- Holds a small servomotor, or an idler's bearing housing, in a robot arm, and lets the fitter tension its belt.
- Datum: the motor or idler axis. Both have a 30 mm spigot and, on a 46 mm circle, 4.5 mm holes: two in the motor, four in the housing. Their 5 mm flanges lie on top. Their M4 x 10 screws come from above. The idler's housing also passes down through the plate.
- Below are four posts with M4 threads, at ±13 mm along the arm and ±45 mm across.
- The axis must shift 1.5 mm either way along the arm.
- Worst load: 290 N of belt pull, 25 mm below the posts' tops.
- 6,000 a year, for both uses together.

The motor and the idler share one flange pattern, so one plate serves both and the yearly number doubles.

The flange screws reach 5 mm below their flanges. A 4 mm plate uses nearly all of that and gives a full diameter of M4 thread. In steel that is enough; in aluminium I would want more length, so the plate is S235.

Four slots, 4.5 mm wide, let it slide 3 mm in all along the arm. The belt pull tips the plate: 290 x 25 / 26 / 2 = 140 N at each post screw, easily held by an M4.

The outline is 42 x 103 mm, just enough to surround the slots. The 30.3 mm hole takes the spigot with little play, and belt tension is set by the slots, so no finer fit is needed. Outline, hole and slots are laser-cut in one go. The threads are tapped in a jig and the plate is zinc plated.

The model, in CadQuery:

```python
"""Wide belt plate."""

import cadquery as cq

CLEARANCE = {3: 3.4, 4: 4.5, 5: 5.5, 6: 6.6, 8: 9, 10: 11}  # ISO 273 medium

FRAME40_PILOT, FRAME40_CIRCLE = 30, 46
PLATE_T, PLATE_LENGTH, PLATE_SLOT_X, PLATE_TRAVEL = 4, 42, 13, 3
DECK_Y = 45

slot_y = DECK_Y

plate = (
    cq.Workplane("XY")
    .rect(PLATE_LENGTH, 2 * slot_y + 13)
    .extrude(PLATE_T)
    .edges("|Z")
    .fillet(3)
    .faces(">Z")
    .workplane(origin=(0, 0, PLATE_T))
    .hole(FRAME40_PILOT + 0.3)
    .rarray(2 * PLATE_SLOT_X, 2 * slot_y, 2, 2)
    .slot2D(PLATE_TRAVEL + CLEARANCE[4], CLEARANCE[4])
    .cutThruAll()
    .polarArray(FRAME40_CIRCLE / 2, 45, 360, 4)
    .hole(4)
)

result = plate
```
